Outer side plate for the swinging track arm of a stair-climbing robot. It takes the arm's whole drive torque, 110 Nm at most, from a hub ring and passes it to the rest of the arm.

Datum: the hub's axis and the plate's inner face; x runs toward the tip.
- Hub ring: a 44 mm boss goes through the plate. Its 114 mm flange lies on the outside, with eight M5 countersunk screws on a 96 mm circle.
- Inner side plate: 50 mm away, joined by M5 through bolts at (141, ±42), (243, ±26) and (344, 0).
- Track: its rubber cleats run 3 mm from the inner face.

To stay off the ground, keep within 105 mm of the hub's axis and 50 mm of the tip bolt. The plate scrapes along stair edges and walls. We need 40 a year, four to a robot.

Torque enters on the 96 mm circle: 110 Nm / (8 × 0.048 m) = 286 N for each screw. That is little, so 5 mm of 6061 is enough, and the M5 threads go straight into the plate.

The outline is two arcs, 85 mm radius at the hub and 30 mm at the tip, joined by tangents. It stays well inside the allowed room. A laser cuts it, with no tool needed.

Five millimetres all over would be wasted weight at the end of an arm. From inside I mill a recess 3.5 mm deep, which leaves a 1.5 mm skin. Full thickness remains where it works: a 6 mm rim, a 108 mm disc behind the hub ring, and pads round the bolts. Milling from inside keeps the outer face smooth.

The outer edge has a 2 mm chamfer, so it slides off a stair edge and doesn't catch. The bolts pass through 5.5 mm holes.

The part in OpenSCAD (millimetres):

```openscad
// Outer plate.

$fn = 192;

FLIPPER_L = 340;
FLIPPER_R = 85;
FLIPPER_TIP_R = 30;
FLIPPER_T = 5;
FLIPPER_EDGE = 2;
FLIPPER_BOLTS = [[141, 42], [141, -42], [243, 26], [243, -26]];
TIP_THROW = 4;
PLATE_L = FLIPPER_L + TIP_THROW;
RING_PCD = 96;
RING_BOSS = 44;
CLEARANCE_M5 = 5.5;
eps = 0.01;

function ring(pcd, count, start = 0) =
    [for (k = [0 : count - 1]) let (a = start + 360 * k / count) pcd / 2 * [cos(a), sin(a)]];

// Through holes in the plate.
module holes(points, d) {
    for (p = points)
        translate([p[0], p[1], -eps])
            cylinder(d = d, h = FLIPPER_T + 2 * eps);
}

// Two rounds on the x axis and their tangents.
module teardrop(r0, r1, length) {
    hull() {
        circle(r0);
        translate([length, 0]) circle(r1);
    }
}

FLIPPER_FIXINGS = concat(FLIPPER_BOLTS, [[PLATE_L, 0]]);
RECESS = 3.5;
RECESS_FILLET = 4.5;

// On the inner face, toward the track; it leaves a rim, the hub and a pad at each bolt
module plate_recess(hub) {
    offset(r = RECESS_FILLET) offset(delta = -RECESS_FILLET)
        difference() {
            teardrop(FLIPPER_R - 6, FLIPPER_TIP_R - 6, PLATE_L);
            circle(d = hub);
            translate([PLATE_L, 0]) circle(FLIPPER_TIP_R - 4);
            for (p = FLIPPER_BOLTS)
                translate(p) circle(16);
        }
}

// The plate, with its upper edge chamfered.
module plate() {
    hull() {
        linear_extrude(FLIPPER_T - FLIPPER_EDGE)
            teardrop(FLIPPER_R, FLIPPER_TIP_R, PLATE_L);
        linear_extrude(FLIPPER_T)
            teardrop(FLIPPER_R - FLIPPER_EDGE, FLIPPER_TIP_R - FLIPPER_EDGE, PLATE_L);
    }
}

difference() {
    plate();
    translate([0, 0, -eps])
        linear_extrude(RECESS + eps)
            plate_recess(RING_PCD + 12);
    holes([[0, 0]], RING_BOSS + 0.3);
    holes(ring(RING_PCD, 8), 5);
    holes(FLIPPER_FIXINGS, CLEARANCE_M5);
}
```
